Operators watch a spinning load through this window, which also carries the door's inflatable seal. 200 a year.

Depths count from its front face, in mm. The front 8 sit in a door recess of 351 bore, against a ledge; the door's sight opening is 183. Eight M4 screws come through the ledge on a 330 circle, the first at 22.5° from three o'clock, and reach 8.5 in. The bowl's mouth, 357 bore, lies at depth 12 to 20.

The seal is a rubber tube, 336 inside, 7 high and 16 wide, with its front at depth 10. Vented, it must clear the mouth by 3; at 1.4 bar it swells out behind it. Inside, the pressure acts over a height of 5. Its stem, 4.8 across, runs forward to the front face at 43°, radius 171.5.

There is room to depth 70. Expect ultrapure water and about 60 °C.

It must be clear, hold threads and carry a groove, which rules out glass at a sensible price. Acrylic does all three: a disc 350 across and 30 thick, turned and then polished.

The groove starts at depth 10, is 16 wide, and has a root of 337, so that the seal is stretched on by 1 mm. Vented, the seal then measures 351 and clears the mouth by 3. Behind the groove stands a flange 4 thick with a 2 mm chamfer that leads the window into the bowl. The seal pushes on it with 0.14 × 5 = 0.7 N per mm, at half its height, 3.5 mm from the root: 2.45 / (4² / 6) = 0.9 N/mm², which is little for acrylic.

The M4 holes are 11 deep, blind, so no water gets through. In their last millimetre they pass the groove's root with 1.5 mm of wall. A notch 5 wide, from the front face to the groove, takes the stem.

The model, in CadQuery:

```python
"""Window. z = 0 in its front face, and depth runs toward -z.
WINDOW_D and SEAL_D count from the door's face, 12 in front of that."""

from math import cos, radians, sin
import cadquery as cq


def polar(r, angle, x=0, y=0):
    return x + r * cos(radians(angle)), y + r * sin(radians(angle))


def circle_of(n, d, start=0):
    return [polar(d / 2, start + 360 * i / n) for i in range(n)]


WINDOW_SCREWS = circle_of(8, 330, 22.5)
WINDOW, WINDOW_D, WINDOW_T, WINDOW_LEAD, WINDOW_TAP_L = 350, 12, 30, 2, 11
SEAL_D = 22
SEAL_W = 16
SEAL_H = 7
SEAL_ROOT = 337
SEAL_STRETCH = 1
SEAL_FOOT = 1
SEAL_SKIN = 1
SEAL_INSIDE = SEAL_ROOT - SEAL_STRETCH
SEAL_HOLLOW = (SEAL_INSIDE + 2 * SEAL_FOOT, SEAL_INSIDE + 2 * (SEAL_H - SEAL_SKIN))  # diameters
SEAL_NOTCH = 5
SEAL_FEED_ANGLE = 43
SEAL_FEED_R = sum(SEAL_HOLLOW) / 4


def turn(*profile):
    """Revolves a profile of (diameter, z) about z."""
    return (
        cq.Workplane("XZ")
        .polyline([(d / 2, z) for d, z in profile])
        .close()
        .revolve(360, (0, 0, 0), (0, 1, 0))
    )


groove = WINDOW_D - SEAL_D
window = turn((0, 0), (WINDOW, 0), (WINDOW, groove), (SEAL_ROOT, groove), (SEAL_ROOT, groove - SEAL_W), (WINDOW, groove - SEAL_W),
              (WINDOW, WINDOW_LEAD - WINDOW_T), (WINDOW - 2 * WINDOW_LEAD, -WINDOW_T), (0, -WINDOW_T))
screws = cq.Workplane("XY").pushPoints(WINDOW_SCREWS).circle(4 / 2).extrude(-WINDOW_TAP_L)
# notch for the seal's stem
notch = (
    cq.Workplane("XY")
    .center(*polar(WINDOW / 2, SEAL_FEED_ANGLE))
    .slot2D(2 * (WINDOW / 2 - SEAL_FEED_R) + SEAL_NOTCH, SEAL_NOTCH, SEAL_FEED_ANGLE)
    .extrude(groove)
)

result = window.cut(screws).cut(notch)
```
